One side of a robot's welded steel pedestal must stiffen it and give access to the cables inside. Heights are from the floor, widths from the pedestal's centre line.

- It lies on the outer faces of two legs, 120 mm square with 12 mm corner radii, centred at ±330 mm. The legs run from 20 to 1,666 mm.
- The neighbouring walls, 10 mm thick, lie on the legs' other faces, from ±390 mm outward.
- Each leg has a 6 mm weld all round at its top end, which must stay free.
- Cables hang behind the wall in a loop whose lowest point is at about 1,415 mm. A fitter needs both hands there.
- A removable cover, 450 x 350 mm, closes the access. Its six 6.6 mm holes lie at ±212 mm across and at 1,242, 1,404 and 1,566 mm.
- Worst load: the robot's stop twists the pedestal with 22 kN m.
- Indoors. 400 a year.

The wall works in shear, so a flat plate is enough: S235, which welds readily, laser-cut 740 x 1,458 x 10 mm. Its edges lie on the legs' flat faces at ±370 mm, 8 mm short of the round corners, and each takes a 6 mm fillet weld. A wall 780 mm wide would end flush with the legs' outer faces at ±390 mm and leave a 10 mm square groove at each corner. A weld there misses the leg: the two walls' corners touch, and the leg's round corner lies 5 mm behind them. The pedestal's other three walls need the same width, so their designer is asked to cut them to 740 mm too. Its top stops at 1,653 mm, 13 mm below the legs' ends, so their top welds stay clear.

The opening is 400 x 300 mm, centred at 1,404 mm on the cable loop, with 15 mm corners. Twisting puts about 22,000 / (2 × 0.79²) = 17.6 kN per metre into each wall, or 13.0 kN across this one. Beside the opening two strips 170 mm wide remain, and bend at about 20 MPa.

The cover's six M6 threads are tapped straight into the plate. Ten millimetres gives ten turns of thread, so no nuts have to be welded on behind.

CAD program (FreeCAD, mm):

```python
"""Hatch wall. The origin is the middle of the face that lies on the legs, 924 mm above the floor; y points up and z outward."""

import FreeCAD as App
import Part
from FreeCAD import Vector

PEDESTAL_HEIGHT = 1690


def around(centre, points):
    return [(centre[0] + x, centre[1] + y) for x, y in points]


PEDESTAL_WIDTH, WALL_PLATE, WALL_BOTTOM, TOP_PLATE = 800, 10, 195, 24
TOP_GAP = 13
WALL_INSET = 20  # from a leg's outer face to the wall's edge, which is fillet-welded to the leg's flat face
MANHOLE = (400, 300)
MANHOLE_AT = 480
MANHOLE_SCREWS = [(x, y) for x in (-212, 212) for y in (-162, 0, 162)]
WALL_TOP = PEDESTAL_HEIGHT - TOP_PLATE - TOP_GAP
WALL = (PEDESTAL_WIDTH - 2 * (WALL_PLATE + WALL_INSET), WALL_TOP - WALL_BOTTOM)


def rounded_box(x0, x1, y0, y1, thickness, corner):
    box = Part.makeBox(x1 - x0, y1 - y0, thickness, Vector(x0, y0, 0))
    return box.makeFillet(corner, [e for e in box.Edges if e.BoundBox.ZLength > thickness / 2])


def plate(size, thickness, corner, threads=(), windows=()):
    """A cut plate on z = 0. threads: (size, places); windows: (x0, x1, y0, y1)."""
    width, height = size
    piece = rounded_box(-width / 2, width / 2, -height / 2, height / 2, thickness, corner)
    cuts = [rounded_box(x0, x1, y0, y1, thickness, 15) for x0, x1, y0, y1 in windows]
    for diameter, places in threads:
        cuts += [Part.makeCylinder(diameter / 2, thickness, Vector(x, y, 0)) for x, y in places]
    return piece.cut(cuts)


x, y = (side / 2 for side in MANHOLE)

result = plate(WALL, WALL_PLATE, 1, threads=[(6, around((0, MANHOLE_AT), MANHOLE_SCREWS))], windows=[(-x, x, MANHOLE_AT - y, MANHOLE_AT + y)])
Part.show(result)
```
